If a robot's shoulder runs away, a bolt on the moving arm must hit something solid. That something is your part: a stop that the user can move round a fixed steel ring.

Heights are from the ring's face, radii from the joint's axis. The ring has M5 threads, 7 mm deep, every 15° on radius 77. Use two neighbouring ones. Midway between them, on radius 68, stands a screw head 8.5 mm across and 5 mm high, which you must clear. The ring has such a head every 45°, so after a move one may stand 7.5° outside your two threads instead.

The arm's face sweeps past at height 18. From it the bolt's head, 16 mm across and also on radius 77, hangs down to height 9. Seen from the arm, it comes clockwise. Its centre must travel freely up to 20° before your first thread and be stopped no later than 15° before it. The blow is 12 kN along the circle. Oil mist is usual. M5 cap heads are 8.5 mm across and 5 mm high.

A 12 kN blow on a part this small calls for strong steel, so I mill it from quenched and tempered 42CrMo4 flat bar and paint it.

The nose is 14 mm high. It overlaps the bolt's head by 5 mm and leaves 4 mm under the arm. Its face stands 11° before the first screw. The bolt's radius adds asin(8 / 77) = 6°, so the arm stops at 17°.

Behind the nose the base is 6 mm thick, with two 5.5 mm holes. A 3 mm rib along the outer rim and a heel behind the second screw, both 13 mm high, stiffen the base and carry the blow back to both screws. Between them is a recess, open towards the axis, for the screw heads.

The inner edge lies on radius 73 between and beside two rounded ears, which clears the ring's own screw heads at 72.25. Without friction each M5 screw carries 6 kN along the blow. That passes 4.2 mm outside their middle, which adds 12 × 4.2 / 20.1 = 2.5 kN across and brings the first screw to 7.2 kN, or 7,200 / 14.2 = 510 MPa in shear. The blow also lands some 11.5 mm up and tips the dog over the end of its heel, 33 mm behind that screw: a pull of up to 12 × 11.5 / 33 = 4.2 kN, or 290 MPa. Together they make √(290² + 3 × 510²) = 930 MPa, so the screws are of class 12.9, which yields at 1,100. I estimate 720 MPa in the dog itself, and tempered bar of 8 to 20 mm is only sure to bear 750 before it yields. That leaves 4% and needs a test.

The model, in CadQuery:

```python
"""J2 right dog."""

import math
import cadquery as cq

CLEAR = {3: 3.4, 4: 4.5, 5: 5.5, 6: 6.6, 8: 9}


def polar(radius, angle):
    return radius * math.cos(math.radians(angle)), radius * math.sin(math.radians(angle))


DOG_T, DOG_RIB, DOG_NOSE, DOG_STEP, DOG_IN, DOG_SEAT, DOG_OUT = 6, 13, 14, 15, 4, 4.5, 7.5
DOG_ANGLES = -11, -5.5, 20.5, 25  # nose and heel, from the first screw
DOG_EAR, DOG_BLEND = 6.5, 5.5  # round each screw; the ring's own screws stand beside the ears
DOG_R = 77


def dog_plan(z0, start, stop, inside=DOG_IN, outside=DOG_OUT):
    """A piece of the ring between two angles, clockwise from the dog's first screw on +y."""
    inner, outer = DOG_R - inside, DOG_R + outside
    first, middle, last = 90 - start, 90 - (start + stop) / 2, 90 - stop
    return (
        cq.Workplane("XY", origin=(0, 0, z0))
        .moveTo(*polar(inner, first))
        .lineTo(*polar(outer, first))
        .threePointArc(polar(outer, middle), polar(outer, last))
        .lineTo(*polar(inner, last))
        .threePointArc(polar(inner, middle), polar(inner, first))
        .close()
    )


dog_holes = [polar(DOG_R, 90 - k * DOG_STEP) for k in (0, 1)]


def beside_ear(edge):
    """Whether an upright edge stands where an ear leaves the inside of the ring."""
    x, y, _ = edge.Center().toTuple()
    return (abs(math.hypot(x, y) - DOG_R + DOG_IN) < 0.01
            and min(math.dist((x, y), hole) for hole in dog_holes) < DOG_EAR + 0.01)


ears = cq.Workplane("XY").pushPoints(dog_holes).circle(DOG_EAR).extrude(DOG_NOSE)
body = (
    dog_plan(0, DOG_ANGLES[0], DOG_ANGLES[3])
    .extrude(DOG_NOSE)
    .union(ears)
    .edges("|Z")
    .filter(beside_ear)
    .fillet(DOG_BLEND)
)

above_rib = dog_plan(
    DOG_RIB, DOG_ANGLES[1], DOG_ANGLES[3] + DOG_STEP, 2 * DOG_EAR, 2 * DOG_OUT
).extrude(DOG_NOSE - DOG_RIB)

# Room for the heads of the screws, open toward the joint's axis.
recess = (
    dog_plan(DOG_T, *DOG_ANGLES[1:3], DOG_IN + 8, DOG_SEAT)
    .extrude(DOG_RIB - DOG_T)
    .edges("|Z")
    .fillet(3.5)
)

holes = cq.Workplane("XY").pushPoints(dog_holes).circle(CLEAR[5] / 2).extrude(DOG_T)

result = body.cut(above_rib).cut(recess).cut(holes)
```
